- Floating platform that carries a tilting action-camera cage on a drone's nose.
- Datum: on the platform's underside, directly below the hinge axis; forward is −y.
- Four silicone dampers hold it at (±21.75, −16.5) and (±21.75, 6). Their 5.5 mm necks grip 2 mm of thickness.
- Hinge axis: along x, 8 mm up. The cage has two 3 mm fingers of 5 mm radius, centred at x ±3.15.
- M3 × 25 bolt; M3 lock nut, 5.5 across flats. One key must tighten it.
- The cage is 32.4 mm wide, starts 6 mm ahead of the axis and hangs to 2 mm below the datum. It tilts 0 to 35 degrees and must stay where it is set. The platform stops it at both ends: at 0 its back meets the front edge between the rails, and at 35 a heel on each finger, reaching 8 mm from the axis, lands on the upper face.
- Cage and camera: 43 g, centred about 16 mm ahead of the axis; landings of 20 g.
- 60 a year.

Because the cage hangs below the platform's underside, the deck has to be a U, open to the front. Its rails stand 34 mm apart, 0.8 mm clear of the cage on each side.

The deck is 2 mm thick to suit the damper necks, with a 4.75 mm radius ear round each. Ribs 2 mm high double the rails' depth between the ears, where the U is narrowest.

Three fingers rise to the hinge, with 3.3 mm slots between them for the cage's 3 mm fingers. The bolt squeezes all five together, and friction holds the tilt. The landing asks for 0.043 × 196 = 8.4 N at about 16 mm, or 0.14 N·m. A hexagonal pocket 2.4 mm deep keeps the nut from turning.

PA12 printed in powder, deck down, makes ribs, slots and pocket in one go. The 2 mm deck flexes under the slots, so the outer fingers can close on the joint.

CAD program (FreeCAD, mm):

```python
"""Cage base. A U-shaped deck on the dampers with three hinge fingers; the cage hangs between its rails. Origin under the hinge."""

import math

import FreeCAD as App
import Part
from FreeCAD import Vector

DECK = 36                       # height of the drone's plate under the dampers, in the drone's coordinates
M3_CLEAR = 3.3
M3_NUT = (5.5, 2.4, 4)
NUT_PLAY = 0.1
LEAD_IN = 0.4
DAMPER_X, DAMPER_YS = 21.75, (-39.5, -17)
DAMPERS = [(side * DAMPER_X, y) for y in DAMPER_YS for side in (-1, 1)]
DAMPER_NECK = 5.5
DAMPER_GAP = 7.5
EAR_R, BASE_T, BASE_WAIST, BASE_RAIL = 4.75, 2, 19.4, 17
RIB_IN, RIB_H = 14.5, 2         # ribs on the rails
BASE_Z = DECK + DAMPER_GAP
HINGE_Y, HINGE_Z = -23, 51.5
FINGER_R, FINGER_T, FINGER_GAP, FORK_HALF = 5, 3, 0.15, 10.5  # action-camera hinge: 3 mm fingers
FINGER_X = FINGER_T + FINGER_GAP
NUT_SUNK = 2.4
CAGE_BACK = -6


def mirrored(points):
    return [(-x, y, r) for x, y, r in reversed(points)]


def rounded(points):
    """A face through (x, y, corner radius)."""
    corners = [Vector(x, y, 0) for x, y, r in points]
    arcs = []
    for i, (x, y, r) in enumerate(points):
        p = corners[i]
        if not r:
            arcs.append((p,))
            continue
        a = (corners[i - 1] - p).normalize()
        b = (corners[(i + 1) % len(corners)] - p).normalize()
        half = a.getAngle(b) / 2
        reach = r / math.tan(half)
        middle = p + (a + b).normalize() * (r / math.sin(half) - r)
        arcs.append((p + a * reach, middle, p + b * reach))
    edges = []
    for arc, following in zip(arcs, arcs[1:] + arcs[:1]):
        if len(arc) == 3:
            edges.append(Part.Arc(*arc).toShape())
        edges.append(Part.LineSegment(arc[-1], following[0]).toShape())
    return Part.Face(Part.Wire(edges))


def cylinders(radius, z, h):
    """A cylinder at each damper."""
    return [Part.makeCylinder(radius, h, Vector(x, y - HINGE_Y, z)) for x, y in DAMPERS]


front, rear = (y - HINGE_Y for y in DAMPER_YS)
height = HINGE_Z - BASE_Z
side = [(BASE_RAIL, CAGE_BACK, 0.7), (BASE_RAIL, front, 0), (DAMPER_X + EAR_R, front, 0), (BASE_WAIST, (front + rear) / 2, 10),
        (DAMPER_X + EAR_R, rear, 0), (DAMPER_X, rear + EAR_R, 0)]
outline = rounded(side + mirrored(side))

deck = outline.extrude(Vector(0, 0, BASE_T))
deck = deck.fuse(cylinders(EAR_R, 0, BASE_T)).removeSplitter()
deck = deck.cut(cylinders(DAMPER_NECK / 2, 0, BASE_T))

rib_length = rear - front - EAR_R
ribs = outline.translated(Vector(0, 0, BASE_T)).extrude(Vector(0, 0, RIB_H))
ribs = ribs.common(Part.makeBox(4 * DAMPER_X, rib_length, RIB_H,
                                Vector(-2 * DAMPER_X, (front + rear - rib_length) / 2, BASE_T)))
middle = Part.makeBox(2 * RIB_IN, 4 * DAMPER_X, RIB_H, Vector(-RIB_IN, -2 * DAMPER_X, BASE_T))
ribs = ribs.cut([middle] + cylinders(EAR_R + 0.2, BASE_T, RIB_H))

foot = Part.makePolygon([Vector(-FORK_HALF, y, z) for y, z in
                         [(-FINGER_R, height), (-FINGER_R, BASE_T), (FINGER_R + 3, BASE_T), (FINGER_R, height)]])
top = Part.Arc(Vector(-FORK_HALF, FINGER_R, height), Vector(-FORK_HALF, 0, height + FINGER_R),
               Vector(-FORK_HALF, -FINGER_R, height)).toShape()
fingers = Part.Face(Part.Wire(foot.Edges + [top])).extrude(Vector(2 * FORK_HALF, 0, 0))
slot = FINGER_T + 2 * FINGER_GAP
fingers = fingers.cut([Part.makeBox(slot, 4 * FINGER_R, 4 * FINGER_R, Vector(s * FINGER_X - slot / 2, -2 * FINGER_R, BASE_T))
                       for s in (-1, 1)])

base = deck.fuse([ribs, fingers]).removeSplitter()
rims = [e for e in base.Edges if isinstance(e.Curve, Part.Circle)
        and abs(e.Curve.Radius - FINGER_R) < 0.01 and e.CenterOfMass.z > height]
base = base.makeChamfer(LEAD_IN, rims)

bolt = Part.makeCylinder(M3_CLEAR / 2, 2 * FORK_HALF, Vector(-FORK_HALF, 0, height), Vector(1, 0, 0))
nut_r = (M3_NUT[0] + NUT_PLAY) / 2 / math.cos(math.pi / 6)
hexagon = Part.makePolygon([Vector(FORK_HALF, nut_r * math.sin(i * math.pi / 3), height + nut_r * math.cos(i * math.pi / 3))
                            for i in (0, 1, 2, 3, 4, 5, 0)])
nut = Part.Face(hexagon).extrude(Vector(-NUT_SUNK, 0, 0))
base = base.cut(bolt).cut(nut)

result = base
Part.show(result)
```
